- One of two upright plates that carry a grapple's right jaw; this is the rear one. 150 a year.
- Datum: pivot axis, jaw open; x outward, y up.
- Welded to a pivot tube with a 72 mm seat at (0, 0), a 70 mm torque tube at (99, 24), and a shell whose inner face has a radius of 187 about (172, -119).
- The shell runs on over a crest, of 64 mm inner radius about (215.8, -3.7), to a lip that slopes down toward the torque tube. A 20.4 mm slot in the lip lets the plate through.
- Holds a 40 mm cylinder pin at (-30, 88) and a 35 mm link pin at (-66.2, 48.1).
- A link rod runs 0.5 mm from the inner face.
- The link pin's keeper plate lies on the outer face with two M8 screws, 28 apart, 28.5 mm from the pin toward the pivot.
- The front plate also holds a keeper for the cylinder pin, with the same screws 31 mm from that pin at 130°. One cut shape should serve both plates.
- Loads: 47 kN from the link pin, a share of the cylinder's 151 kN, and 20 kN of blade force 604 mm from the pivot.

Pin loads and rubbing stones both point to 20 mm wear steel, laser-cut.

The link rod leaves no room for a weld on the inner face. So the pivot hole has a 10 mm bevel on the outer face and is welded from there. The link pin's keeper overlaps that weld slightly, which must be dressed flush.

Round the link pin the plate has a 30 mm radius. The two walls of 12.5 mm carry 47,000 / (2 x 12.5 x 20) = 94 MPa. Above the cylinder pin it reaches further, for two more M8 threads. Only the front plate's keeper uses them, but one blank then serves both. Outward, the arm runs on beneath the shell as a rib.

Welding moves the holes, so the pin seats are drilled and bored to 40 and 35 mm only once the jaw is complete.

The model, in CadQuery:

```python
"""Mirrored right arm."""

from math import asin, atan2, cos, degrees, dist, hypot, radians, sin
import cadquery as cq


def polar(r, angle, centre=(0, 0)):
    return centre[0] + r * cos(radians(angle)), centre[1] + r * sin(radians(angle))


WELD_PLAY = 0.4  # of a cut hole or notch round what is welded into it
PIVOT_BEVEL = 10  # at 45 degrees, for the weld of the pivot tube
PIVOT_X = 226
PIVOT_Z = 455
SHELL_T = 8
ARM_T = 20
SHELL_AT, SHELL_R, LEAN, ROLL_END = (172, -119), 195, 2.5, 65
CREST_FLAT, CREST_R, LIP_SLOPE, NOTCH_END = 9, 72, 23, 9
CREST_AT = polar(CREST_FLAT, ROLL_END + 90, polar(SHELL_R - CREST_R, ROLL_END, SHELL_AT))
TUBE_AT = (99, 24)
TUBE_D = 70


def leg(out, down):
    """A place on the straight leg of the shell, from the centre of its curve."""
    return polar(down, LEAN - 90, polar(out, LEAN, SHELL_AT))


def lip(out, along):
    """A place on the lip of the shell, from the centre of its crest toward the torque tube."""
    return polar(along, LIP_SLOPE + 180, polar(out, LIP_SLOPE + 90, CREST_AT))


BLADE_T = 20
BLADE_LAND = 4
TIP_OUT = SHELL_R + BLADE_T - BLADE_LAND
TIP_DOWN = (PIVOT_Z + leg(TIP_OUT, 0)[1]) / cos(radians(LEAN))
TIP = leg(TIP_OUT, TIP_DOWN)
SWING = degrees(atan2(TIP[0], -TIP[1]) + asin(PIVOT_X / hypot(*TIP)))  # from open until the blades meet


def shut(place):
    """Where a place on a jaw lies once the blades meet."""
    return polar(hypot(*place), degrees(atan2(place[1], place[0])) - SWING)


RIGHT_CRANK = (-30, 88)
LEFT_EYE = (0, -84)
RIGHT_EYE_WAY, RIGHT_EYE_R = polar(1, 144), 30
OPEN_SPAN, SHUT_SPAN = (cq.Vector(2 * PIVOT_X + x, -y) for x, y in (LEFT_EYE, shut(LEFT_EYE)))
LINK_CRANK = (OPEN_SPAN.Length ** 2 - SHUT_SPAN.Length ** 2) / 2 / (
    cq.Vector(*shut(RIGHT_EYE_WAY)).dot(SHUT_SPAN) - cq.Vector(*RIGHT_EYE_WAY).dot(OPEN_SPAN))
RIGHT_EYE = (LINK_CRANK * RIGHT_EYE_WAY[0], LINK_CRANK * RIGHT_EYE_WAY[1])
RIB_END, RIB_HOLLOW = 15, (195, -195, -182)  # the arms run on under the shell as ribs
UNDER_SHELL = [polar(SHELL_R - SHELL_T - 14, RIB_END, SHELL_AT), polar(SHELL_R - SHELL_T, RIB_END, SHELL_AT),
               (*SHELL_AT, SHELL_R - SHELL_T), (*CREST_AT, CREST_R - SHELL_T), lip(CREST_R - SHELL_T, NOTCH_END)]
ARM_TOP, ARM_HUB = [(*lip(CREST_R + 12, NOTCH_END + 10), 10), (140, 310, -232), (-52, 123, 34)], (0, 0, 50)
RIGHT_ARM = [(*RIGHT_EYE, RIGHT_EYE_R), ARM_HUB, RIB_HOLLOW, *UNDER_SHELL, *ARM_TOP]
ARM_SEAT = 72
EYE_PIN_D = 40
LINK_PIN_D = 35
KEEPER_BITE = 5
KEEPER_SCREWS = [(16, -14), (16, 14)]
RIGHT_SEATS = [(RIGHT_CRANK, EYE_PIN_D, 130),  # place, bore, and way to the keeper
               (RIGHT_EYE, LINK_PIN_D, degrees(atan2(-RIGHT_EYE[1], -RIGHT_EYE[0])))]


def contour(corners):
    circles = [(*c, 0)[:3] for c in corners]
    ways = [degrees(atan2(b[1] - a[1], b[0] - a[0]) + asin(round((a[2] - b[2]) / dist(a[:2], b[:2]), 12)))
            for a, b in zip(circles, circles[1:] + circles[:1])]
    sketch = cq.Workplane("XY").moveTo(*polar(circles[0][2], ways[-1] - 90, circles[0]))
    for k, (a, b) in enumerate(zip(circles, circles[1:] + circles[:1])):
        start, end = polar(a[2], ways[k] - 90, a), polar(b[2], ways[k] - 90, b)
        if a[2]:
            turn = (ways[k] - ways[k - 1]) % 360 - (360 if a[2] < 0 else 0)
            sketch = sketch.threePointArc(polar(a[2], ways[k] - 90 - turn / 2, a), start)
        if dist(start, end) > 0.001:
            sketch = sketch.lineTo(*end)
    return sketch.close()


def bevelled_hole(workplane, d):
    """A hole with a weld bevel for a spigot of diameter d, down from each current location."""
    bore = d + WELD_PLAY
    return workplane.cskHole(bore, bore + 2 * PIVOT_BEVEL, 90)


def on_seat(place, angle, x, y):
    return polar(y, angle + 90, polar(x, angle, place))


def keeper_screws(seats):
    return [on_seat(place, angle, d / 2 - KEEPER_BITE + x, y) for place, d, angle in seats for x, y in KEEPER_SCREWS]


arm = contour(RIGHT_ARM).extrude(ARM_T)
arm = bevelled_hole(arm.faces("<Z").workplane(origin=(0, 0, 0)), ARM_SEAT)
for place, d, *_ in ((TUBE_AT, TUBE_D + WELD_PLAY), *RIGHT_SEATS):
    arm = arm.faces(">Z").workplane(origin=(0, 0, ARM_T)).pushPoints([place]).hole(d)
arm = arm.faces(">Z").workplane(origin=(0, 0, ARM_T)).pushPoints(keeper_screws(RIGHT_SEATS)).hole(8)

result = arm
```
